- Holds the last sheave of a bicycle hoist and, below it, a rope lock. Needed: 60,000 a year.
- Datum: sheave axle, x outward. Sheave 39 mm diameter, 15 mm over the hub.
- Top fixing: one M5 screw above the axle, head 11 x 3 mm inside, shoulder 7 mm; a 4 mm peg 18 mm outward.
- Lock lever: 15.2 mm wide, pivot at x = -1, 37 mm below the axle.
- The lever carries a jaw on a rivet 18 mm from the pivot. That rivet swings from 7 degrees past plumb, where the lever must stop, up to level.
- The jaw's two fingers, 2 mm thick and 20 mm apart outside, reach about 12 mm from its rivet. Near level they must be held back, and near plumb they must be lifted.
- Both axles are rivets, 6 mm stepping to 5 mm, gripping 20 mm.
- Fingers press with up to about 960 N in a snatch.

The jaw's fingers run 20 mm apart outside, so a U of 2 mm sheet with the same outside width puts its cheek edges exactly in their path. The ramps and lifters are then simply teeth in the outline round the pivot, cut by the same die, with no added pieces.

Inside there are 16 mm, which leaves the lever 0.4 mm on each side. The base lies 26 mm above the sheave axle, so the rims clear the screw head by 1.5 mm.

Behind the pivot, a 2.5 mm slot frees a strip of each cheek. These two strips lean in by 18 degrees until they are about 10 mm apart. The 15.2 mm lever cannot pass between them, and stops there.

DC01 from a progressive die, powder coated, is enough by estimate, though a snatch test must confirm it. The fingers will wear the coat off the ramps.

The model, in OpenSCAD:

```openscad
// Lock housing.

$fn = 96;
eps = 0.01;

PEG_AT = 18;
PEG_HOLE = 4.4;
HOUSING_OUT = 20;
HOUSING_T = 2;
HOUSING_R = 1.6;
AXLE_D = 6;
AXLE_TAIL = 5;
PLAY = 0.3;  // of a rivet in its hole
LOCK_W = 50;
LOCK_AXLE_DROP = 26;
SLANT_FROM = 14;
SLANT_R = 12;
PIVOT = [-1, -37];
EAR_R = 7.5;
TOOTH_R = 1.2;
COLLAR = 5.3;
RAMP = [[8.5, 5.5, 3], [12.7, -0.2, TOOTH_R], [COLLAR, 0.5, 1]];
LIFTER = [[-0.5, -COLLAR, 1], [-1.5, -12.5, TOOTH_R]];
SLOT_W = 2.5;
SLOT_TOP = 32;
GUIDE_FROM = 39;
GUIDE_L = 10;
GUIDE_ANGLE = 18;
GUIDE_R = 1.5;
JOURNAL_D = 7;

// The point that lies length further on, at angle degrees.
function step(point, length, angle) =
    [point[0] + length * cos(angle), point[1] + length * sin(angle)];

function reversed(list) = [for (i = [len(list) - 1 : -1 : 0]) list[i]];

function unit(v) = v / norm(v);

// Corners that lie to the right of x = 0, led by their mirror image.
function both_sides(half) = concat(
    [for (c = reversed(half)) len(c) == 3 ? [-c[0], c[1], c[2]] : [-c[0], c[1]]],
    half
);

// The arc of a radius that rounds the corner p between a and b.
function corner_arc(a, p, b, radius) =
    let (
        u = unit(a - p),
        v = unit(b - p),
        half = acos(u * v) / 2,
        centre = p + unit(u + v) * radius / sin(half),
        start = p + u * radius / tan(half) - centre,
        from = atan2(start[1], start[0]),
        sweep = (180 - 2 * half) * sign(cross(p - a, b - p)),
        n = ceil($fn * abs(sweep) / 360)
    )
    [for (i = [0 : n]) step(centre, radius, from + sweep * i / n)];

// The outline through corners [x, y] or [x, y, radius].
function rounded(corners) =
    let (
        n = len(corners),
        points = [for (c = corners) [c[0], c[1]]]
    )
    [for (i = [0 : n - 1])
        each len(corners[i]) == 3
            ? corner_arc(points[(i + n - 1) % n], points[i], points[(i + 1) % n], corners[i][2])
            : [points[i]]];

// One side of a folded sheet: 1 is left of the way through corners, -1 is right.
function folded_side(corners, thickness, side) =
    let (
        last = len(corners) - 1,
        ways = [for (i = [0 : last - 1])
            atan2(corners[i + 1][1] - corners[i][1], corners[i + 1][0] - corners[i][0])]
    )
    [for (i = [0 : last])
        let (
            corner = corners[i],
            come = ways[max(i - 1, 0)],
            go = ways[min(i, last - 1)],
            turn = atan2(sin(go - come), cos(go - come)),
            point = step(corner, side * thickness / 2 / cos(turn / 2), come + turn / 2 + 90)
        )
        len(corner) == 3
            ? [point[0], point[1], corner[2] + (side * turn < 0 ? thickness : 0)]
            : point];

// The section of a sheet whose middle runs through corners; each inner one is [x, y, inside radius].
function folded(corners, thickness) = rounded(concat(
    folded_side(corners, thickness, -1),
    reversed(folded_side(corners, thickness, 1))
));

BASE_HOLES = [[0, JOURNAL_D + PLAY], [PEG_AT, PEG_HOLE]];
SLOT_X = PIVOT[0] - EAR_R - SLOT_W / 2;
LOCK_CHEEK = concat(
    [[LOCK_W / 2, -SLANT_FROM, SLANT_R]],
    [for (c = concat(RAMP, [[COLLAR, -COLLAR, 4]], LIFTER, [[-EAR_R, -EAR_R, 4]]))
        [PIVOT[0] + c[0], PIVOT[1] + c[1], c[2]]]
);
CHEEK_Y = (HOUSING_OUT - HOUSING_T) / 2;
GUIDE = [
    [CHEEK_Y, LOCK_AXLE_DROP - HOUSING_T / 2, HOUSING_R],
    [CHEEK_Y, -GUIDE_FROM, HOUSING_R],
    step([CHEEK_Y, -GUIDE_FROM], GUIDE_L, -90 - GUIDE_ANGLE)
];
CHANNEL = [GUIDE[0], [CHEEK_Y, -GUIDE_FROM - GUIDE_L]];

module cheeks() {
    rotate([90, 0, 0])
        linear_extrude(2 * HOUSING_OUT, center = true)
            polygon(rounded(concat(
                [[SLOT_X - eps, LOCK_AXLE_DROP], [LOCK_W / 2, LOCK_AXLE_DROP]],
                LOCK_CHEEK,
                [[SLOT_X + SLOT_W / 2, -SLOT_TOP], [SLOT_X - eps, -SLOT_TOP]]
            )));
}

module channel() {
    rotate([90, 0, 90])
        linear_extrude(LOCK_W, center = true)
            polygon(folded(both_sides(CHANNEL), HOUSING_T));
}

module guide() {
    translate([-LOCK_W / 2, 0, 0])
        rotate([90, 0, 90])
            linear_extrude(LOCK_W / 2 + SLOT_X)
                polygon(folded(both_sides(GUIDE), HOUSING_T));
}

module slot() {
    rotate([90, 0, 0])
        linear_extrude(2 * HOUSING_OUT, center = true)
            hull()
                for (z = [-SLOT_TOP - SLOT_W / 2, -SLOT_TOP - GUIDE_FROM + SLOT_W / 2])
                    translate([SLOT_X, z])
                        circle(d = SLOT_W);
}

// What a fillet takes off a lower corner of the guide, with the corner at the origin.
module guide_corner() {
    rotate([90, 0, 0])
        linear_extrude(HOUSING_T + 2 * eps, center = true)
            difference() {
                translate([-eps, -eps])
                    square(GUIDE_R + eps);
                translate([GUIDE_R, GUIDE_R])
                    circle(GUIDE_R);
            }
}

module guide_corners() {
    for (side = [0, 1])
        mirror([0, side, 0])
            translate([0, GUIDE[2][0], GUIDE[2][1]])
                rotate([-GUIDE_ANGLE, 0, 0]) {
                    translate([-LOCK_W / 2, 0, 0])
                        guide_corner();
                    translate([SLOT_X - SLOT_W / 2, 0, 0])
                        mirror([1, 0, 0])
                            guide_corner();
                }
}

module housing() {
    difference() {
        union() {
            intersection() {
                channel();
                cheeks();
            }
            guide();
        }
        slot();
        guide_corners();

        for (rivet = [[AXLE_D, 1], [AXLE_TAIL, -1]], at = [[0, 0], PIVOT])
            translate([at[0], 0, at[1]])
                rotate([90 * rivet[1], 0, 0])
                    cylinder(h = HOUSING_OUT, d = rivet[0] + PLAY);

        for (hole = BASE_HOLES)
            translate([hole[0], 0, LOCK_AXLE_DROP - HOUSING_T - eps])
                cylinder(h = HOUSING_T + 2 * eps, d = hole[1]);
    }
}

housing();
```
